On top of a firefighting robot, a small spray head screws onto a stalk. A ring between them must let the head tighten against a firm seat.

Heights are from the stalk's shoulder.

- The shoulder is 54 mm across. An M24 × 1.5 male stub rises 40 mm from it.
- The head's base is 52 mm across and has a female thread 22 mm deep.
- The head must clamp the ring before its thread runs out, with at least 15 mm of thread engaged.
- Water at 10 bar passes inside the stub and pushes the head up with about 450 N.
- It stands in the open, in spray and close to fire.
- 200 a year.

The stub is 40 mm long but the head has only 22 mm of thread, so a ring shorter than 18 mm would let the thread run out before the head clamps. A ring longer than 25 mm would leave under 15 mm engaged. I make it 22 mm: 18 mm of thread holds the head, and 4 mm stays in hand.

It is turned from 304 stainless, which needs no coating in hot spray. The bore is 24.3 mm, plain, so the ring slides over the M24 thread and is squeezed squarely between the two faces.

The outside is 54 mm, level with the stalk's shoulder, and supports the whole 52 mm base of the head. The outer edges have 1 mm chamfers and the bore's edges 0.5 mm, to help it over the thread.

CAD program (CadQuery, mm):

```python
"""Sprinkler ring."""

import cadquery as cq

LOCK_RING_L = 22

result = (
    cq.Workplane("XY")
    .circle(54 / 2)
    .circle(24.3 / 2)
    .extrude(LOCK_RING_L)
    .edges(cq.selectors.RadiusNthSelector(-1))
    .chamfer(1)
    .edges(cq.selectors.RadiusNthSelector(0))
    .chamfer(0.5)
)
```
